Inside the hull of a six-wheeled vehicle, each chain-driven stub shaft has a second bearing, held in a 12 mm plate. We need the piece that fixes this plate to the hull. Measured from the axle, the steel floor lies 157.5 mm below, and the welded members at either end of the bay stand 109.1 mm to each side along the hull. The plate is held by four M12 screws, 25 mm long, 133 mm below the axle and 30 and 70 mm to each side; it must be free to find its place on the shaft before they are tightened. A chain runs 18.5 mm outboard of the plate's mating face and needs some sideways room. The bearing pushes with up to 9.3 kN along the hull, at axle height, when one wheel takes the motor's whole peak torque. Eighty are needed a year.

The piece has to turn a push at axle height into a load on the floor, in a narrow gap beside a chain.

- **Form:** a flat bar on edge, laser-cut from 12 mm S235. It is 218.2 mm long, so it fills the bay and can be welded to the floor and at both ends.
- **Height:** 44.5 mm, which puts its top 20 mm above the screws.
- **Thickness:** 12 mm gives the M12 threads one diameter of grip and leaves 6.5 mm to the chain, or 5.5 mm at the screws' tips.
- **Screws:** the push makes 9.3 × 133 = 1237 N m about their middle. The outer ones carry 1237 × 0.07 / 0.0116 = 7.5 kN upright and 2.3 kN along, together 7.8 kN. At a friction of 0.15 each needs 52 kN of preload. An M12 of class 8.8 gives only about 40 kN, so the plate could slip. The screws must be of class 10.9, which gives about 60 kN, and 30 mm long instead of 25, with a hardened washer 5 mm thick under each head to spare the plate. Their tips then reach no further, and the rib's threads would strip only at about 85 kN.
- **Threads:** tapped in the rib, because no nut could be reached behind it. They are masked from paint, and so are the faces that the screws clamp together, because paint between them would creep and let the preload go.

The part in CadQuery (millimetres):

```python
"""Steady rib."""

import cadquery as cq

TYRE_D = 635
AXLE_Z = TYRE_D / 2
CHAIN_PITCH = 25.4
AXLE_PITCHES = 33.5
AXLE_PITCH = AXLE_PITCHES * CHAIN_PITCH
HULL_END = 960
CLEARANCE = 156
FLOOR_T = 4
FLOOR_Z = CLEARANCE + FLOOR_T
BAY_HALF = HULL_END - AXLE_PITCH  # each axle lies over the middle of a bay between floor bearers and end plates
STEADY_RIB_T = 12
STEADY_SCREWS = [(-133, y) for y in (-70, -30, 30, 70)]  # up from the axle, and along the hull

x0, x1 = FLOOR_Z - AXLE_Z, STEADY_SCREWS[0][0] + 20

rib = (
    cq.Workplane("XY")
    .center((x0 + x1) / 2, 0)
    .rect(x1 - x0, 2 * BAY_HALF)
    .extrude(STEADY_RIB_T)
    .faces(">Z")
    .workplane(origin=(0, 0, 0))
    .pushPoints(STEADY_SCREWS)
    .hole(12)
)

result = rib
```
